A telescopic strut guides the coil spring between two suspension cranks. One half is a 9.95 mm rod. You design the other half, 120 a year.

Measure from this half's eye pin along the strut, at the fitted length. The crank's eye is 12 thick with a 9 radius; its clevis pin is 8 in diameter, with 24.4 between head and clip. The spring, 36 outside and 26 inside, ends at 16. The rod's tip is at 34 and carries an M5 screw with an 11.8 collar, which must catch on your part to hold the strut together off the machine. The rod runs in a polymer bush, 10 x 12 x 25. A rubber buffer on the rod, 20 across, has its face at 66.5 and must be met after 4 mm of travel.

The strut pushes with up to 1.4 kN, in water and grit.

The strut's parts lie on one line, which makes this a turned and bored piece. It is 6061-T6, light and safe in water; only the fork is milled.

The fork is 24 mm across with a 13.2 mm slot, so the crank's eye has 1.2 mm of play and the clevis pin 0.4. A 36 mm flange at 16 mm takes the spring over its full width, and a 25 mm spigot centres it. A taper then leads down to the 20 mm sleeve, clear of the coils.

The sleeve ends at 62.5 mm, which gives the 4 mm before it meets the buffer. Its mouth holds the guide bush, with 4 mm of wall round it.

Behind the bush the bore narrows to 10.4 mm: the rod passes, the screw's collar doesn't. The 12.5 mm bore on the fork's side lets that screw in between the cheeks, so the strut can be closed on the bench with its spring preloaded.

The part in CadQuery (millimetres):

```python
"""Spring sleeve. Its mouth holds the guide bush and meets the buffer; the keeper screw goes in between the fork's cheeks."""

import cadquery as cq

PIVOT_OFFSET = 17
CRANK_T = 12
EYE = (43, 38)
EYE_PIN = (8, 24.4)
SPRING_WIRE = 5
SPRING_D = 36
SEAT_Z = 16
STRUT_L = 2 * (PIVOT_OFFSET + EYE[0])
FORK_D, FORK_TIP, FORK_SLOT, FORK_ROOT, SEAT_D, SEAT_T = 24, -9, CRANK_T + 1.2, 12, SPRING_D, 2.5
GUIDE_BUSH, ROD_END, SLEEVE_D, SPIGOT_L = (10, 12, 25), 86, 20, 2.5
BUFFER, BUFFER_GAP = (9.5, 20, 35), 4  # it grips the rod, and bears from the laden ride height on
SLEEVE_END, KEEPER_SEAT = STRUT_L - SEAT_Z - SPIGOT_L - BUFFER[2] - BUFFER_GAP, STRUT_L - ROD_END
KEEPER_ROOM = 12.5
ROD_PASS = 10.4


def turned(*corners):
    """A turned piece from the corners of its half section: (diameter, z)."""
    return cq.Workplane("XZ").polyline([(d / 2, z) for d, z in corners]).close().revolve(360, (0, 0), (0, 1))


SPIGOT_D = SPRING_D - 2 * SPRING_WIRE - 1  # centres the spring

_, bush, long = GUIDE_BUSH

# A fork and a spring seat about the eye's pin, with the sleeve beyond
end = turned(
    (0, FORK_TIP),
    (FORK_D - 2, FORK_TIP),
    (FORK_D, FORK_TIP + 1),
    (FORK_D, SEAT_Z - SEAT_T),
    (SEAT_D, SEAT_Z - SEAT_T),
    (SEAT_D, SEAT_Z),
    (SPIGOT_D, SEAT_Z),
    (SPIGOT_D, SEAT_Z + 4),
    (SLEEVE_D, SEAT_Z + 7),
    (SLEEVE_D, SLEEVE_END - 0.5),
    (SLEEVE_D - 1, SLEEVE_END),
    (0, SLEEVE_END),
)
slot = cq.Workplane("XY", origin=(0, 0, FORK_TIP)).box(
    SEAT_D, FORK_SLOT, FORK_ROOT - FORK_TIP, centered=(True, True, False)
)
pin = cq.Workplane("XZ").circle(EYE_PIN[0] / 2).extrude(SEAT_D / 2, both=True)
bore = turned(
    (0, 0),
    (KEEPER_ROOM, 0),
    (KEEPER_ROOM, KEEPER_SEAT),
    (ROD_PASS, KEEPER_SEAT),
    (ROD_PASS, SLEEVE_END - long),
    (bush, SLEEVE_END - long),
    (bush, SLEEVE_END - 0.5),
    (bush + 1, SLEEVE_END),
    (0, SLEEVE_END),
)

result = end.cut(slot).cut(pin).cut(bore)
```
